The body of a robot's two-jaw gripper. It sits on the wrist's roll horn and holds the servo, rods and camera. Datum: the horn's face at z 0, with z along the tool.

- Roll horn: 20 across, four M3 on a 14 circle.
- Grip servo: 45.2 × 24.8 × 32, shaft on the tool's axis, horn face at z 42. It must go in, plug on, after the frame is on the wrist. Its face toward the wrist has two bus sockets, at y −12 to −20, and holes for 2.2 tapping screws at x ±10, y −31.
- Two guide rods along x, 104 long, at y ±19.5 and z 62, tapped M3 at both ends.
- Two racks slide along x at z 45.5 to 55.5, with their backs at y ±18.4. The pinion pushes each outward with up to 39 N.
- A camera bracket sits on a face at y 18, with 2.2 tapping screws at x ±8, z 27.
- Load: 1.5 kg at z 112.
- 100 a year, used indoors.

The load puts 1.5 × 9.81 × 0.112 = 1.65 N m on the horn joint, which sintered PA12 carries easily. Powder also makes the roofed servo socket and the plate's overhanging ends without supports.

The order of assembly shapes the rear. The four horn screws go in through the empty servo socket, with their heads sunk and 3 mm of nylon under them. The servo then slides in from −y, along a way for its horn and another for its plug.

In front of it a plate 112 × 42 mm and 2.9 mm thick ends in 4 mm ears, which hold the rods by screws along x. Ribs along the plate's two long edges stand 0.3 mm behind the racks. They stop the racks from bending away from the pinion under the 39 N. A 3 mm web runs from the socket nearly to both ends of the plate, because so thin a plate would flex at the ears.

The part in FreeCAD (millimetres):

```python
"""Gripper frame. The grip servo slides in from -y, behind the plate that carries the rods."""

import math
import FreeCAD as App
import Part
from FreeCAD import Vector

CLEAR = {2.2: 2.5, 2.5: 2.9, 2.9: 3.2, 3: 3.4, 4: 4.5, 5: 5.5, 8: 9}  # clearance holes, by screw
PILOT = {2.2: 1.9, 2.9: 2.5}  # for tapping screws


def polar(r, angle):
    """A place r from the middle, so many degrees round from the front toward +x."""
    return r * math.sin(math.radians(angle)), -r * math.cos(math.radians(angle))


def grid(xs, ys):
    return [(x, y) for x in xs for y in ys]


def both(v, middle=0):
    return middle - v, middle + v


SERVO_NOSE, SERVO_TAIL, SERVO_W, SERVO_H = 10.2, 35, 24.8, 32
HORN_D = 20
HORN_T = 3
HORN_HOLES = [polar(7, a) for a in (45, 135, 225, 315)]  # four M3 on a circle of 14
SERVO_SCREW_X, SERVO_SCREW_Y = 31, 10
PLUG_WAY_X, PLUG_WAY_HALF = (11.7, 21), 10.8  # a window over the servo's two bus sockets
POCKET_W = SERVO_W + 0.3
POCKET_H = SERVO_H + 0.2
HORN_HOLE_D, HORN_BORE = 3.2, 6  # fine clearance and counterbore for the horn screws, which take the horn's whole thickness
HORN_GRIP = 6 - HORN_T
GRIP_HUB_Z, GRIP_SERVO_Z, GRIP_HALF, GRIP_TOP = 2.5, 22.7, 15.5, 18
GRIP_PLATE_Z, FRAME_W, FRAME_H, FRAME_EAR = (42.3, 45.2), 112, 42, 4
GRIP_TEETH_Z = (45.5, 55.5)
JAW_RACK_BACK = 18.4
ROD_Y = 19.5
ROD_Z = 62
ROD_L = FRAME_W - 2 * FRAME_EAR
HOLDER_SCREWS = grid(both(8), (27,))


def pad(xs, ys, zs):
    """A block between the limits given along x, y and z."""
    size = [max(s) - min(s) for s in (xs, ys, zs)]
    return Part.makeBox(*size, Vector(min(xs), min(ys), min(zs)))


def bosses(d, span, spots=((0, 0),), axis="z"):
    """Round bosses over a span along an axis, at spots given on the two other axes."""
    start, length = min(span), abs(span[1] - span[0])
    place = {"x": lambda u, v: Vector(start, u, v), "y": lambda u, v: Vector(u, start, v), "z": lambda u, v: Vector(u, v, start)}[axis]
    along = {"x": Vector(1, 0, 0), "y": Vector(0, 1, 0), "z": Vector(0, 0, 1)}[axis]
    return [Part.makeCylinder(d / 2, length, place(u, v), along) for u, v in spots]


def arch(a, b, top, c, d):
    """A face with straight sides a-b and c-d, joined by an arc over the top."""
    edges = [
        Part.LineSegment(a, b).toShape(),
        Part.Arc(b, top, c).toShape(),
        Part.LineSegment(c, d).toShape(),
        Part.LineSegment(d, a).toShape(),
    ]
    return Part.Face(Part.Wire(edges))


back, front = both(POCKET_H / 2, GRIP_SERVO_Z)

socket = pad(both(GRIP_HALF), (-SERVO_TAIL, GRIP_TOP), (GRIP_HUB_Z, GRIP_PLATE_Z[0]))
socket = socket.makeFillet(2, [e for e in socket.Edges if e.BoundBox.ZLength > 1])

solids = bosses(HORN_D + 3, (0, GRIP_HUB_Z))
solids.append(pad(both(FRAME_W / 2), both(FRAME_H / 2), GRIP_PLATE_Z))
for side in (-1, 1):
    solids.append(pad(both(FRAME_W / 2), (side * (JAW_RACK_BACK + 0.3), side * FRAME_H / 2), (GRIP_PLATE_Z[1], GRIP_TEETH_Z[1])))  # ribs that back the racks
    x = side * ROD_L / 2
    for y in both(ROD_Y):  # ears for the rods
        ear = arch(
            Vector(x, y + 4, GRIP_PLATE_Z[0]),
            Vector(x, y + 4, ROD_Z),
            Vector(x, y, ROD_Z + 4),
            Vector(x, y - 4, ROD_Z),
            Vector(x, y - 4, GRIP_PLATE_Z[0]),
        )
        solids.append(ear.extrude(Vector(side * FRAME_EAR, 0, 0)))

# a web from the socket to each end of the plate
corners = [(-GRIP_HALF, 26), (GRIP_HALF, 26), (FRAME_W / 2 - 6, GRIP_PLATE_Z[0]), (6 - FRAME_W / 2, GRIP_PLATE_Z[0])]
web = Part.Face(Part.makePolygon([Vector(x, 1.5, z) for x, z in corners + corners[:1]]))
solids.append(web.extrude(Vector(0, -3, 0)))

frame = socket.multiFuse(solids).removeSplitter()

cuts = [pad(both(POCKET_W / 2), (-SERVO_TAIL, SERVO_NOSE + 0.1), (back, front))]
r = (HORN_D + 0.8) / 2
horn_way = arch(  # the horn's way
    Vector(r, -SERVO_TAIL, front),
    Vector(r, 0, front),
    Vector(0, r, front),
    Vector(-r, 0, front),
    Vector(-r, -SERVO_TAIL, front),
)
cuts.append(horn_way.extrude(Vector(0, 0, GRIP_PLATE_Z[0] - front)))
cuts += bosses(HORN_D + 0.8, GRIP_PLATE_Z)
cuts.append(pad(both(PLUG_WAY_HALF), [-y for y in PLUG_WAY_X], (GRIP_HUB_Z, back)))
cuts.append(pad((-3.5, PLUG_WAY_HALF), (-SERVO_TAIL, -PLUG_WAY_X[1]), (GRIP_HUB_Z, back)))  # the servo slides in with its plug on
cuts += bosses(HORN_HOLE_D, (0, back), HORN_HOLES)
cuts += bosses(HORN_BORE, (HORN_GRIP, back), HORN_HOLES)
cuts += bosses(CLEAR[2.2], (GRIP_HUB_Z, back), [(-SERVO_SCREW_Y, -SERVO_SCREW_X)])
cuts += bosses(CLEAR[3], both(FRAME_W / 2), grid(both(ROD_Y), (ROD_Z,)), "x")
cuts += bosses(PILOT[2.2], (SERVO_NOSE, GRIP_TOP), HOLDER_SCREWS, "y")
for tool in cuts:
    frame = frame.cut(tool)

result = frame.removeSplitter()
Part.show(result)
```
